In a music box, an upright drum also turns a small dancer above it. This part is their common axle. It is pushed in from above, when drum and gear already lie in place. 50,000 a year.

Heights in mm from the drum's upper end face:
- Drum and its gear: a 2.0 bore right through, down to -25.6. The drum must be gripped firmly, the gear is keyed to the drum.
- Lower bearing: a 2.02 hole in a plastic wall, from -27.2 to -25.8.
- Upper bearing: a 2.56 hole in zinc, from 0.2 to 3.
- Dancer's coil spring: 2.44 inside, of 0.4 wire, wound open at a pitch of about 0.6. It is pushed on from above and needs 3 mm of grip, from 7.5 to 10.5.
- Load: up to 11 N sideways from the gear's teeth, about 2 mm above the lower bearing's middle.
- Speed about 5 rpm.

As everything is threaded from above, the diameters may only grow upward. The lower 22.6 mm are 1.96 across, so they slip through gear and drum and run in the lower bearing with 0.06 of play. Then comes a knurled zone of 2.08, the last 4 mm inside the drum, which bites into its 2.0 bore. Knurled over its whole length, the axle would have to be forced through gear and drum, and would ruin the lower bearing.

Above the drum it steps up to 2.5. The step lands on the drum's end face and sets the depth of the press. The same 2.5 runs in the upper bearing and stretches the coil by 0.06, up to the end at 10.5. Small chamfers at both ends lead it in.

The gear's push bends it with 11 x 2 = 22 N mm, or 30 MPa at 1.96. Soft steel C10C is plenty; it is headed from wire, the knurl is rolled, and nickel keeps it bright.

The part in CadQuery (millimetres):

```python
"""Spindle. Slips through the drum, and grips it by a short knurl. z runs up; the drum's upper end face is at z = 36."""

import cadquery as cq

KEY_Z = 20.5  # height of z = 0 above the music box's underside, from which BEND_Z, the bend of the dancer's coil, counts too
DRUM_X = (15.9, 36)
TIGHT = 0.08
SPINDLE_X, SPINDLE_D, STEM_D, KNURL_X = 8.9, 2, 2.5, DRUM_X[1] - 4
JOURNAL_D = SPINDLE_D - 0.04
BEND_Z = 71.5
BEND_LEG = 4.5

SLIP_R, KNURL_R = JOURNAL_D / 2, (SPINDLE_D + TIGHT) / 2
SPINDLE_PROFILE = [(SLIP_R - 0.2, SPINDLE_X), (SLIP_R, SPINDLE_X + 0.2), (SLIP_R, KNURL_X - 0.5), (KNURL_R, KNURL_X), (KNURL_R, DRUM_X[1]), (STEM_D / 2, DRUM_X[1]),
                   (STEM_D / 2, BEND_Z - BEND_LEG - KEY_Z - 0.2), (STEM_D / 2 - 0.2, BEND_Z - BEND_LEG - KEY_Z)]

result = (
    cq.Workplane("XZ")
    .polyline([(0, SPINDLE_X), *SPINDLE_PROFILE, (0, SPINDLE_PROFILE[-1][1])])
    .close()
    .revolve(360, (0, 0, 0), (0, 1, 0))
)
```
